Inside a robot's hollow head, something must join the head to the neck tube and carry the plate with the eyes. Datum: floor, robot centre, front −y.

The head's floor is 3 mm thick, z = 1,372 to 1,375, with a 32 mm hole at y = 76 and a 4.2 mm hole 25 mm behind it. The neck tube, 25 mm in diameter, stands at y = 76 up to z = 1,451. It has an M6 thread in its front wall at z = 1,440, for a screw with an 18 mm washer, driven through the open face. The head rests on the torso, whose height may vary by 4 mm either way, and it must face straight ahead.

The eye plate's back lies at y = 24; its M4 screws are at x = ±15, z = 1,446, and it comes off for service.

Loads are the head's own weight and a visor pulled off by hand. 200 a year.

If machined, the tube, flange, screw seat and two arms would be several parts. Sintered nylon makes it whole, without a tool, which suits 200 a year.

The sleeve is 36 mm outside with a 25.4 mm bore, so it slides on the tube, and a chamfer leads it on. Its 58 mm foot is bonded to the head's floor. A short spigot centres it, and a 3.9 mm peg in the rear hole stops it from being glued in at an angle.

The head's height is not known beforehand, so the clamping screw goes through an upright slot, 16 by 6.6 mm, which gives an M6 about 5 mm each way. The same screw fixes the direction. The front is thickened to a flat at y = 58 for the washer.

From that flat two arms, 10 by 16 mm, reach forward to the eye plate at y = 24. Their ends have 5 mm holes for threaded inserts, since the plate comes off again.

CAD program (CadQuery, mm):

```python
"""Neck sleeve. Carries the eye mask. The head stands on the torso at whatever height that has, and one screw through the slot clamps and clocks it."""

import cadquery as cq

SIDES = (1, -1)  # left, right
CLEAR = {3: 3.4, 4: 4.5, 5: 5.5, 6: 6.6, 8: 9}  # clearance holes
GLUE = 0.15  # bond line
SHEET = 2
JAW = 1372
HEAD_WALL = 3
NECK_Y = 76
NECK_SCREW_Z = 1440
SLEEVE_D, SLEEVE_BORE, SLEEVE_SPIGOT, SLEEVE_FOOT, SLEEVE_TOP, SLEEVE_SLOT = 36, 25.4, 32, (58, 4), 1454, 16  # bonded in the head, slides on the neck tube
SLEEVE_PEG, SLEEVE_PEG_Y, SLEEVE_ARM = 4.2, 25, (10, 16)
MASK_Y = 22
MASK_SCREW = (15, 1446)
MASK_SCREW_AT = [(s * MASK_SCREW[0], MASK_SCREW[1]) for s in SIDES]
INSERT_DEEP = 7  # under an insert


floor, front = JAW + HEAD_WALL, NECK_Y - SLEEVE_D / 2
sleeve = (
    cq.Workplane("XY", origin=(0, NECK_Y, floor))
    .circle(SLEEVE_D / 2).extrude(SLEEVE_TOP - floor)
    .moveTo(0, 0).circle(SLEEVE_FOOT[0] / 2).extrude(SLEEVE_FOOT[1])
    .moveTo(0, 0).circle(SLEEVE_SPIGOT / 2 - GLUE).extrude(-(HEAD_WALL - 0.5))
    .moveTo(0, SLEEVE_PEG_Y).circle(SLEEVE_PEG / 2 - GLUE).extrude(-(HEAD_WALL - 0.5))
)

# seat for the washer
seat = cq.Workplane("XY", origin=(0, front, NECK_SCREW_Z)).box(
    2 * MASK_SCREW[0] + SLEEVE_ARM[0], SLEEVE_D / 2, 2 * (SLEEVE_TOP - NECK_SCREW_Z), centered=(True, False, True)
)
arms = (
    cq.Workplane("XZ", origin=(0, front, 0))
    .pushPoints(MASK_SCREW_AT)
    .rect(*SLEEVE_ARM)
    .extrude(front - MASK_Y - SHEET)
)
sleeve = sleeve.union(seat).union(arms)

bore = cq.Workplane("XY", origin=(0, NECK_Y, JAW)).circle(SLEEVE_BORE / 2).extrude(SLEEVE_TOP - JAW)
lead_in = cq.Solid.makeCone(SLEEVE_BORE / 2 + 1.5, SLEEVE_BORE / 2, 1.5, pnt=cq.Vector(0, NECK_Y, JAW))  # lead-in
sleeve = sleeve.cut(bore).cut(cq.Workplane(obj=lead_in))

slot = (
    cq.Workplane("XZ", origin=(0, front, 0))
    .pushPoints([(0, NECK_SCREW_Z)])
    .slot2D(SLEEVE_SLOT, CLEAR[6], 90)
    .extrude(-SLEEVE_D / 2)
)
inserts = (
    cq.Workplane("XZ", origin=(0, MASK_Y + SHEET, 0))
    .pushPoints(MASK_SCREW_AT)
    .circle(5 / 2)
    .extrude(-INSERT_DEEP)
)
result = sleeve.cut(slot).cut(inserts)
```
